A geared motor swings a small arm through 75°, and its gear play spoils the drawing. Find a spring that always pushes the arm backward: at least 8.5 N·mm at the rear end and no more than 18 at the front, because the motor needs the rest.

Datum: the arm's vertical axis and the floor under it. An 11.2 mm collar stands 1.4 mm high on the floor; above it turns an 11 mm hub. The arm's underside is 4.9 mm above the floor. A 2.4 mm peg hangs from the arm, 12 mm out from the axis, down to 2.2 mm above the floor. The fixed catch is 9 mm from the axis on the side away from the arm, 2.4 mm wide and 3 mm high, its face 6.5 mm behind the axis. Seen from above, forward is clockwise; the arm swings from 30° behind straight out to 45° ahead of it.

Quantity: 100,000 a year, indoor use.

A torsion coil round the hub uses the space that is already there. Height decides the wire: 4.9 mm of room takes just over five turns of 0.6 mm wire at 0.7 mm pitch.

The mean radius is 6.2 mm, so the bore of 11.8 mm clears the collar by 0.3 mm a side. At about 6 N·mm per radian, 85° of preload gives 9 N·mm at the rear, and the 75° swing brings it to 17 at the front. Bending stress is then 32 × 17 / (π × 0.6³), about 800 MPa, which hard-drawn 301 stainless wire carries.

The program draws the spring as fitted, with the arm 28° ahead of straight out. That is 58° from the rear end, so the coil is already wound up by 85 + 58 = 143°. A spring made to the drawn shape would not push at all over those 58°. Winding up also shrinks a coil, so the free spring needs less wrap and a larger radius: 1868 − 143 = 1725° of coil at a mean radius of 6.2 × 1868 / 1725 = 6.7 mm. The maker's drawing must show that free shape.

Both ends are straight and 11 mm long. The tail lies low and passes the catch; the leg leaves the top of the coil and passes the peg. The coil is wound left-handed, so that forward motion tightens it.

The part in CadQuery (millimetres):

```python
"""Left spring, drawn as fitted and wound up, not free. The z axis is the arm's axis; z = 0 is the centre of the tail's wire, 0.6 mm above the floor. The rear is at +y."""

import math
import cadquery as cq

POSE = {1: 28, -1: 21}  # left and right arm as drawn, degrees forward of straight out
WIRE_D = 0.6
COIL_R = 6.2
COIL_PITCH = 0.7
COIL_TURNS = 5
PEG_D = 2.4
PEG_X = 12
LEG_L = 11


def sin(a):
    return math.sin(math.radians(a))


def cos(a):
    return math.cos(math.radians(a))


def polar(r, a):
    return cq.Vector(r * cos(a), r * sin(a), 0)


def heading(v):
    return math.degrees(math.atan2(v.y, v.x))


LEG_TURN = math.degrees(math.asin((COIL_R + (PEG_D + WIRE_D) / 2) / PEG_X))


def spring_wrap(side):
    """Degrees of wire in a shoulder spring as it sits."""
    return 360 * COIL_TURNS + LEG_TURN + POSE[side]


def spring_coil(side):
    helix = cq.Wire.makeHelix(COIL_PITCH, COIL_PITCH * spring_wrap(side) / 360, COIL_R, lefthand=side > 0)
    return helix.rotate(cq.Vector(0, 0, 0), cq.Vector(0, 0, 1), 90).Edges()[0]


side = 1

coil = spring_coil(side)
start, end = coil.startPoint(), coil.endPoint()
tail = cq.Edge.makeLine(start - cq.Vector(side * LEG_L, 0, 0), start)
leg = cq.Edge.makeLine(end, end + polar(LEG_L, heading(coil.tangentAt(1))))
wire = cq.Wire.assembleEdges([tail, coil, leg])

result = (
    cq.Workplane("YZ", origin=tail.startPoint().toTuple())
    .circle(WIRE_D / 2)
    .sweep(wire, transition="transformed")
)
```
